Housing of a two-finger air gripper; 4,000 a year. Datum: centre of the top face, x along the stroke, depths downward.
- Two 6 mm racks slide at y ±9.1, depth 8. Each exit takes a 7 x 5 mm bush and a 9 x 2.2 mm seal.
- Two 10 mm pistons work at y ±10, depth 20.5. End covers (12 mm head, 10.8 mm pilot) seat at x ±25.5 under retaining rings.
- A 14.4 mm pinion turns at x = y = 0, mid-face at depth 8, on an axle with a 4 mm foot, under an 18 mm cover and ring.
- M5 ports at x ±19.5, depth 9, front: the left closes both pistons, the right opens them. Air to 0.6 MPa.
- Top: M4 on 52 x 34; recess 18 H9 x 1.5; 3 mm dowels at y ±17; M4 through holes at x ±27. Rear: M4 at x ±21, depth 9.
- Sides: switch slots 5.6/6.4 wide, 4.5 deep.
- Fingers close to x ±39; leave 5 mm for a spanner.

Everything long runs along x, so the body is sawn from a 6063-T6 extrusion, 44 x 31 mm, that already has the switch slots. At 67 mm long it leaves 5.5 mm to each closed finger. Milling and boring do the rest.

Four air chambers hang on two ports. Each port feeds the near cylinder through a 0.6 mm orifice. From there a 2.4 mm gallery in the underside's centre land takes the air across to the opposite end of the far cylinder. Valleys beside the land give the slanted drillings a wall to start from. The galleries are drilled from both ends, and pressed balls close all drill mouths.

The air holes open into a 10.8 mm relief outside the piston's travel, so no seal rubs over their edges in service. A 30° cone leads the seal from there into the bore.

Hard anodising protects the bores from wear. They are cut 0.04 mm over size to leave room for the coat. Some walls are thin: 0.8 mm between gallery and through hole, 0.6 mm between each port's floor and the drilling behind it.

CAD program (CadQuery, mm):

```python
"""Body."""

from math import cos, radians, sin, sqrt, tan
import cadquery as cq

body_length, body_width, body_height = 67, 44, 31
body_end, body_side = body_length / 2, body_width / 2
top_radius, corner_radius, lip_radius = 0.8, 0.4, 0.3
edge_break = 0.3
switch_drops = (17, 25.5)
switch_mouth, switch_width, switch_depth, switch_lip = 5.6, 6.4, 4.5, 0.9
land_width, valley_width = 14, 30
valley_depth, valley_radius = 4, 0.6
rack_y, rack_drop = 9.1, 8
rod_y, rod_drop = 10, 20.5
pitch = {3: 0.5, 4: 0.7, 5: 0.8}
tap_drill = {3: 2.5, 4: 3.3, 5: 4.2}
tap_lead, chip_room = {3: 2.5, 4: 2.5, 5: 1.5}, 1.5  # in pitches; the ports take a bottoming tap
drill_point = 140
mouth_chamfer = 0.3
mount_thread = 4
top_pitch_x, top_pitch_y = 52, 34
top_thread_depth = 8
through_pitch, through_d, through_sink_d = 54, 4.5, 5.7
dowel_d, dowel_depth, dowel_slot = 3, 3, 4  # 3 H9, for ISO 2338 dowels
side_drop = 9
rear_pitch, rear_thread_depth = 42, 5
port_thread = 5  # ISO 16030 M5 x 0.8 ports, for push-in fittings
port_pitch = 39
port_thread_depth = 4.5  # for studs up to 4 long
orifice_d = 0.6  # it limits the speed at which the pistons meet their stops
feed_y = -15
feed_d, feed_lean, feed_length = 1.2, 9, 16.5  # it leans inward, to pass between the port's floor and the rack way
riser_y = 4.6
riser_d, riser_length = 2, 9
gallery_y, gallery_drop = 4.25, 27
gallery_d = 2.4  # drilled and plugged at both ends instead of one, as a drill reaches 14 diameters
opening_x, closing_x = port_pitch / 2, 22.5  # risers at +x, slanted drillings at -x
slant_drop, slant_spot_d = 29.3, 2.3  # its mouth in the wall of the centre land
slant_d, slant_angle, slant_length = 2, 35, 14.5  # its drill reaches past the underside within 14 diameters
slant_spot = slant_spot_d / 2 * tan(radians(slant_angle))  # spotted this deep, the mouth is a full cone that leads the ball in
ball_d, gallery_ball_d, slant_ball_d = 2.5, 3, 2.2  # each seals metal on metal, on the band that it presses into its seat
ball_press, ball_sunk, ball_chamfer = 0.05, 0.05, 0.15  # in reamed seats, just under the face
seat_run_on, ream_stock, ream_run_out = 0.55, 0.15, 0.5  # a seat is reamed this far past its ball's middle
slant_ball_depth = 0.75  # under the spotted mouth; a punch with a stop presses the ball to the end of its seat
slant_seat_depth = slant_ball_depth + sqrt(slant_ball_d**2 - slant_d**2) / 2
bore_d = 10  # H9, burnished to Ra 0.4
relief_d, relief_depth = 10.8, 16  # all air holes open here, where the piston seal passes without touching
relief_chamfer, bore_lead_angle = 0.2, 30  # a cone leads the seal from the relief into the bore
mouth_d = 12
mouth_depth = 8  # the cover lies so deep that its dust lip stays on the round of the tail rod, behind the flats
end_ring_groove_d, end_ring_groove_width, end_ring_land = 12.6, 0.7, 1.9  # for a JV 12 inverted ring
bush_d = 7
bush_length = 5
shaft_way_d = 6.3  # behind each bush; the step is the shoulder that it is pressed onto
seal_d = 9
seal_room = 2.3
rack_mouth_d, rack_mouth_depth = 8, 1.2
rack_seal_floor = body_end - rack_mouth_depth - seal_room
pinion_face = 5
pinion_hub = 0.5
pocket_d = 15
pocket_depth = rack_drop + pinion_face / 2 + pinion_hub
axle_hole_d = 4
axle_hole_depth = 4
axle_pilot_d, axle_pilot_depth = 3.8, 4.6
recess_d, recess_depth = 18, 1.5  # 18 H9 centring recess
ring_groove_d, ring_groove_width, ring_thickness = 19, 1.1, 1  # DIN 472, 18 x 1
lid_thickness = 1
wave_fitted = 0.5
lid_drop = recess_depth + ring_thickness
ledge_depth = lid_drop + lid_thickness + wave_fitted
hard_coat = 0.025
coat_room = hard_coat + 0.015
bore_cut, relief_cut, mouth_cut, recess_cut, dowel_cut = (size + coat_room for size in (bore_d, relief_d, mouth_d, recess_d, dowel_d))
bore_lead = (relief_cut - bore_cut) / 2 / tan(radians(bore_lead_angle))


def point_length(d, angle=drill_point):
    return d / 2 / tan(radians(angle / 2))


def turned(points):
    """A profile of (radius, z) points, revolved about the z axis."""
    return cq.Workplane("XZ").polyline(points).close().revolve(360, (0, 0, 0), (0, 1, 0))


def drill(d, depth, sink_d=None, angle=drill_point):
    """The room of a drilled hole, down from z = 0: full size to depth, then the drill's point; sink_d countersinks it."""
    mouth = [(sink_d / 2, 0), (d / 2, (d - sink_d) / 2)] if sink_d else [(d / 2, 0)]
    return turned([(0, 0), *mouth, (d / 2, -depth), (0, -depth - point_length(d, angle))])


def countersink(d):
    """What a lead-in chamfer takes off the mouth of a hole."""
    return drill(d, 2 * mouth_chamfer, d + 2 * mouth_chamfer, 180)


def tap_depth(thread, thread_depth):
    """Where the tap's tip stops, to leave that much full thread."""
    return thread_depth + tap_lead[thread] * pitch[thread]


def tap_drill_depth(thread, thread_depth):
    return tap_depth(thread, thread_depth) + chip_room * pitch[thread]


def tapped(thread, thread_depth, angle=drill_point, sink_d=None):
    """The room of a countersunk blind hole with that much full thread."""
    threaded = drill(thread, tap_depth(thread, thread_depth), sink_d or thread + 2 * mouth_chamfer, 180)
    return threaded.union(drill(tap_drill[thread], tap_drill_depth(thread, thread_depth), angle=angle))


def ball_seat(d, depth):
    """The room of the reamed seat for a ball plug whose middle lies at that depth."""
    seat, reamed = d - ball_press, depth + seat_run_on
    return drill(seat, reamed, seat + 2 * ball_chamfer, 180).union(drill(seat - ream_stock, reamed + ream_run_out, angle=118))


def slant_plane(x, side):
    """At the spotted mouth of a slanted drilling, with z pointing out of the centre land."""
    outward = cq.Vector(0, side * cos(radians(slant_angle)), -sin(radians(slant_angle)))
    mouth = cq.Vector(x, side * land_width / 2, -slant_drop)
    return cq.Plane(origin=mouth - outward * slant_spot, xDir=(1, 0, 0), normal=outward)


def place(tool, spots):
    """Copies of a tool at all points of a workplane."""
    return spots.eachpoint(lambda loc: tool.val().moved(loc), True)


feeds = [(-port_pitch / 2, feed_y), (port_pitch / 2, feed_y)]
risers = [(opening_x, -riser_y), (closing_x, riser_y)]
slants = [slant_plane(-opening_x, -1), slant_plane(-closing_x, 1)]
ball_depth, gallery_ball_depth = ball_d / 2 + ball_sunk, gallery_ball_d / 2 + ball_sunk
orifice_depth = body_side + feed_y + side_drop * tan(radians(feed_lean)) - feed_d / 4  # it ends once it is fully open to the feed
end_faces = [cq.Plane(origin=(s * body_end, 0, 0), xDir=(0, s, 0), normal=(s, 0, 0)) for s in (1, -1)]


def body_section():
    """The extruded section, across the stroke: four switch grooves, and two valleys beside the centre land."""
    undercut = (switch_width - switch_mouth) / 2
    half = [(body_side, switch_mouth / 2), (body_side - switch_lip, switch_mouth / 2),
            (body_side - switch_lip - undercut, switch_width / 2), (body_side - switch_depth, switch_width / 2)]
    outline = half + [(y, -z) for y, z in reversed(half)]
    grooves = cq.Workplane("YZ").polyline(
        [(land_width / 2, -body_height), (valley_width / 2, -body_height), (land_width / 2, valley_depth - body_height)]).close()
    for drop in switch_drops:
        grooves = grooves.polyline([(y, z - drop) for y, z in outline]).close()
    grooves = grooves.extrude(body_length, both=True)

    section = (
        cq.Workplane("YZ", origin=(0, 0, -body_height / 2))
        .rect(body_width, body_height)
        .extrude(body_length, both=True)
        .cut(grooves)
        .cut(grooves.mirror("XZ"))
    )

    def at(y, z=None):
        return lambda e: abs(abs(e.Center().y) - y) < 1e-4 and (z is None or abs(e.Center().z - z) < 1e-4)

    corners = [at(land_width / 2, -body_height), at(valley_width / 2), at(body_side - switch_depth), at(body_side, -body_height)]
    section = section.edges("|X").filter(at(land_width / 2, valley_depth - body_height)).fillet(valley_radius)
    section = section.edges("|X").filter(lambda e: any(corner(e) for corner in corners)).fillet(corner_radius)
    return (
        section.edges("|X")
        .filter(at(body_side))
        .filter(lambda e: 1 - body_height < e.Center().z < -1)
        .fillet(lip_radius)
    )


# Outer block with broken end edges, trimmed to the extruded section
body = (
    cq.Workplane()
    .box(body_length, body_width, body_height)
    .translate((0, 0, -body_height / 2))
    .edges("|X and >Z")
    .fillet(top_radius)
    .faces("<X or >X")
    .edges()
    .chamfer(edge_break)
    .intersect(body_section())
)

# Half a cylinder: cover seat, relief, lead-in, bore and ring groove
cylinder = turned([
    (0, 0), (mouth_cut / 2 + mouth_chamfer, 0), (mouth_cut / 2, -mouth_chamfer),
    (mouth_cut / 2, -end_ring_land), (end_ring_groove_d / 2, -end_ring_land),
    (end_ring_groove_d / 2, -end_ring_land - end_ring_groove_width), (mouth_cut / 2, -end_ring_land - end_ring_groove_width),
    (mouth_cut / 2, -mouth_depth),
    (relief_cut / 2 + relief_chamfer, -mouth_depth), (relief_cut / 2, -mouth_depth - relief_chamfer),
    (relief_cut / 2, -relief_depth), (bore_cut / 2, -relief_depth - bore_lead),
    (bore_cut / 2, -body_end), (0, -body_end),
])

# Half a rack way: mouth, seal groove, and the bush's seat with its shoulder
floor = rack_seal_floor - body_end
rack_way = turned([
    (0, 0), (rack_mouth_d / 2 + mouth_chamfer, 0), (rack_mouth_d / 2, -mouth_chamfer), (rack_mouth_d / 2, -rack_mouth_depth),
    (seal_d / 2, -rack_mouth_depth), (seal_d / 2, floor), (bush_d / 2 + mouth_chamfer, floor), (bush_d / 2, floor - mouth_chamfer),
    (bush_d / 2, floor - bush_length), (shaft_way_d / 2, floor - bush_length),
    (shaft_way_d / 2, -body_end), (0, -body_end),
])

gallery = drill(gallery_d, body_end, angle=180).union(ball_seat(gallery_ball_d, gallery_ball_depth))

for face in end_faces:
    for tool, y, drop in ((cylinder, rod_y, rod_drop), (rack_way, rack_y, rack_drop), (gallery, gallery_y, gallery_drop)):
        body = body.cut(place(tool, cq.Workplane(face).pushPoints([(-y, -drop), (y, -drop)])))

# Pinion pocket, ring groove and axle hole
axle_hole = drill(axle_hole_d, axle_hole_depth, axle_hole_d + 2 * mouth_chamfer, 180).union(drill(axle_pilot_d, axle_pilot_depth))
body = (
    body.cut(drill(recess_cut, ledge_depth, recess_cut + 2 * mouth_chamfer, 180))
    .cut(cq.Workplane().circle(pocket_d / 2).extrude(-pocket_depth))
    .cut(cq.Workplane(origin=(0, 0, -recess_depth)).circle(ring_groove_d / 2).extrude(-ring_groove_width))
    .cut(axle_hole.translate((0, 0, -pocket_depth)))
)

# Top face: threads, through holes, dowel hole and slot
through_points = [(-through_pitch / 2, 0), (through_pitch / 2, 0)]
dowel_room = (
    cq.Workplane()
    .moveTo(0, top_pitch_y / 2)
    .circle(dowel_cut / 2)
    .moveTo(0, -top_pitch_y / 2)
    .slot2D(dowel_slot + coat_room, dowel_cut, 90)
    .extrude(-dowel_depth)
)
body = (
    body.cut(place(tapped(mount_thread, top_thread_depth), cq.Workplane().rarray(top_pitch_x, top_pitch_y, 2, 2)))
    .cut(place(drill(through_d, body_height, through_sink_d, 180), cq.Workplane().pushPoints(through_points)))
    .cut(dowel_room)
    .edges(cq.selectors.BoxSelector((-dowel_slot, -body_side, -0.1), (dowel_slot, body_side, 0.1), boundingbox=True))
    .chamfer(mouth_chamfer)
)

# Rear threads
rear = cq.Plane(origin=(0, body_side, -side_drop), xDir=(-1, 0, 0), normal=(0, 1, 0))
rear_points = [(-rear_pitch / 2, 0), (rear_pitch / 2, 0)]
body = body.cut(place(tapped(mount_thread, rear_thread_depth), cq.Workplane(rear).pushPoints(rear_points)))

# Ports, each with its orifice into a feed that runs down to the near cylinder
front = cq.Plane(origin=(0, -body_side, -side_drop), xDir=(1, 0, 0), normal=(0, -1, 0))
port_points = [(-port_pitch / 2, 0), (port_pitch / 2, 0)]
port = tapped(port_thread, port_thread_depth, 180).union(drill(orifice_d, orifice_depth, angle=180))
feed = ball_seat(ball_d, ball_depth).union(drill(feed_d, feed_length, angle=118).rotate((0, 0, 0), (1, 0, 0), feed_lean))
body = body.cut(place(port, cq.Workplane(front).pushPoints(port_points)))
body = body.cut(place(feed, cq.Workplane().pushPoints(feeds)))

# Underside: risers, slanted drillings, and the mouths of the through holes
underside = cq.Plane(origin=(0, 0, -body_height), xDir=(1, 0, 0), normal=(0, 0, -1))
riser = drill(riser_d, riser_length, angle=118).union(ball_seat(ball_d, ball_depth))
body = body.cut(place(riser, cq.Workplane(underside).pushPoints([(x, -y) for x, y in risers])))
body = body.cut(place(countersink(through_d), cq.Workplane(underside).pushPoints(through_points)))

spot = drill(slant_spot_d, slant_spot_d, angle=118).translate((0, 0, slant_spot_d))
slant = drill(slant_ball_d - ball_press, slant_seat_depth, angle=180).union(drill(slant_d, slant_length, angle=118))
for plane in slants:
    for tool in (spot, slant):
        body = body.cut(place(tool, cq.Workplane(plane).pushPoints([(0, 0)])))

result = body
```
